Under the foam of a forearm pad lies a stiff base, which is the part wanted here. It rests on a steel plate 279 long and 130 wide, centred within 1 mm of it, whose inner long edge curves down over the last 15. Four M6 screws come up through the plate at 110 ahead and behind and 43 to either side, and reach 6 mm above it. They need threads that survive repeated removal. Beyond its 279 the plate runs on forward as a tongue 42 wide, which carries a hand grip whose near face stands 155 ahead of the centre. Foam is glued on top, and a 1 mm cover is wrapped round the edge. A patient may lean on the pad with 450 N. Indoor use, two per trainer, 600 a year.

The steel plate supports all but a 14 mm strip along its curved edge, so 450 N hardly bends the board. What sets its thickness is the thread. Tee nuts M6 x 9 have a barrel that reaches 7.7 mm into the wood, and 9 mm plywood hides it with 1.3 mm to spare. Plywood also takes the glue for the foam and cover.

The outline is 284 x 128 mm. It overhangs the plate by 2 to 3 mm at the ends, save where the tongue runs on to the grip, well below the wrist, so the forearm doesn't meet a steel edge, and with its cover it stays 12 mm clear of the grip. Corners of 10 mm radius let the cover go round without splitting.

The four 8 mm holes take the nuts' barrels, with 17 mm or more of wood to any edge. Outline and holes are laser-cut in one pass, with no tool to pay for. Paint seals the cut edge.

CAD program (build123d, mm):

```python
"""Arm pad board. Its two rows of screws lie evenly about its middle line."""

from math import radians, sin, tan
from build123d import *

Z = (0, 0, 1)
SEAT_BOSS = (16, 9)
BOARD_T = 9
PAD_X, PAD = -63, (284, 128, 44, 58)  # length, width, height at the elbow, height at the wrist
PAD_SCREWS = [(x, y) for x in (PAD_X - 110, PAD_X + 110) for y in (-45, 41)]


def rounded(corners):
    """A face through corners (x, y) or (x, y, radius)."""
    edges, ends = [], []
    for before, here, after in zip(corners[-1:] + corners, corners, corners[1:] + corners[:1]):
        point, radius = Vector(*here[:2]), here[2] if len(here) > 2 else 0
        back, on = ((Vector(*other[:2]) - point).normalized() for other in (before, after))
        half = radians(back.get_angle(on)) / 2
        ends.append((point + back * (radius / tan(half)), point + on * (radius / tan(half))))
        if radius:
            edges.append(Edge.make_three_point_arc(ends[-1][0], point + (back + on).normalized() * (radius / sin(half) - radius), ends[-1][1]))
    edges += [Edge.make_line(a[1], b[0]) for a, b in zip(ends, ends[1:] + ends[:1]) if (a[1] - b[0]).length > 1e-6]
    face = Face(Wire(edges))
    return face if face.normal_at().Z > 0 else -face


def panel(x0, x1, y0, y1, radius=0):
    return rounded([(x0, y0, radius), (x1, y0, radius), (x1, y1, radius), (x0, y1, radius)])


def holes(diameter, points, axis=Z, length=2000):
    """Holes along axis, each reaching half the length to both sides of its point."""
    with Locations(*[Plane(point, z_dir=axis) for point in points]):
        Cylinder(diameter / 2, length, mode=Mode.SUBTRACT)


PAD_Y = (PAD_SCREWS[0][1] + PAD_SCREWS[1][1]) / 2
outline = panel(-PAD[0] / 2, PAD[0] / 2, -PAD[1] / 2, PAD[1] / 2, 10)
screws = [(x - PAD_X, y - PAD_Y, 0) for x, y in PAD_SCREWS]
boss = None

with BuildPart() as board:
    extrude(outline, BOARD_T)
    holes(8, screws)  # tee nuts M6
    if boss:
        holes(SEAT_BOSS[0] + 8, [boss])

result = board.part
```
